An optical encoder sits behind a motor's brake housing, which reaches 90 to 99 C. We need something between them that slows the heat and also carries the encoder's flat steel tether.

Measure from the rear end of the housing. It has a well there, 30 mm across and 3 mm deep, with a 0.5 mm chamfer round its mouth and a 12 mm hole in its floor. The encoder's 10 mm hub turns in that hole. The encoder's body has a 23 mm nose that dips 1 mm into the well and must touch nothing. The tether lies flat 4.7 mm behind the datum, on two points 22 mm from the axis, opposite each other; M2.5 screws hold it there and run on into the housing.

The cover around it all leaves 49.7 mm across. Forces are small, but the tether's points must not sink or loosen over years of heat. 20,000 a year.

The part has to insulate and still hold a screw joint at 99 C. PPS with 40% glass does both: it conducts far less than the aluminium beneath, and creeps little under a screw at that heat. Injection moulding suits the shape and number.

A wall of about 1.2 mm runs throughout, except in the cup's floor, which is 1 mm. A flange 49 mm across covers the housing's end, and a cup lines the well, 0.1 mm clear of its wall, which also centres the part. Inside the cup the encoder's nose keeps 0.8 mm to the floor. The 13 mm hole leaves the turning hub 1.5 mm a side.

The cup is 2.8 mm deep, 0.2 mm less than the well, so that the flange seats first. A cup of 3 mm, exactly like the well, could touch bottom before the flange does; the screws would then bend the flange down and keep it bent. The 0.2 mm is taken from the underside of the cup's floor, so the nose keeps its 0.8 mm.

Two bosses, 4.9 mm across, rise 3.5 mm from the flange and bring the tether to its 4.7 mm. They are the only places where the tether touches, and air fills the rest of the space. Their 2.7 mm holes pass the screws. The cup tapers slightly, so that it leaves the mould.

CAD program (OpenSCAD, mm):

```openscad
// Heat barrier. Its cup sits in the housing's well; z = 0 lies on the housing's rear end, and +z points toward the encoder.

$fn = 180;
eps = 0.01;

DRAFT = 1;
MOULD_R = 0.4;
CLEARANCE = 2.7;  // M2.5
WELL_D = 30;
WELL_H = 3;
WALL_HOLE = 12;
BARRIER_D = 49;
BARRIER_T = 1.2;
BARRIER_BOSS = 3.5;
CUP_GAP = 0.2;  // under the cup, so that the flange seats first
TETHER_FOOT = 22;

cup = WELL_D / 2 - 0.1;

// A round boss or core that is d across at z = start, and narrows toward z = end.
module drafted(d, start, end, angle) {
    translate([0, 0, start])
        cylinder(h = end - start, r1 = d / 2, r2 = d / 2 - (end - start) * tan(angle));
}

// A half section through (radius, z), with its inside corners rounded.
module section() {
    offset(r = -MOULD_R) offset(delta = MOULD_R)
        polygon([
            [WALL_HOLE / 2 + 0.5, CUP_GAP - WELL_H],
            [cup - 0.1, CUP_GAP - WELL_H],
            [cup, 0],
            [BARRIER_D / 2, 0],
            [BARRIER_D / 2, BARRIER_T],
            [cup - BARRIER_T, BARRIER_T],
            [cup - BARRIER_T - 0.1, BARRIER_T - WELL_H],
            [WALL_HOLE / 2 + 0.5, BARRIER_T - WELL_H]
        ]);
}

module at_tether_feet() {
    for (angle = [0, 180])
        rotate([0, 0, angle]) translate([TETHER_FOOT, 0, 0]) children();
}

difference() {
    union() {
        rotate_extrude() section();
        at_tether_feet()
            drafted(4.9 + 2 * eps * tan(DRAFT), BARRIER_T - eps, BARRIER_T + BARRIER_BOSS, DRAFT);
    }
    at_tether_feet()
        translate([0, 0, -eps])
            cylinder(h = BARRIER_T + BARRIER_BOSS + 2 * eps, d = CLEARANCE);
}
```
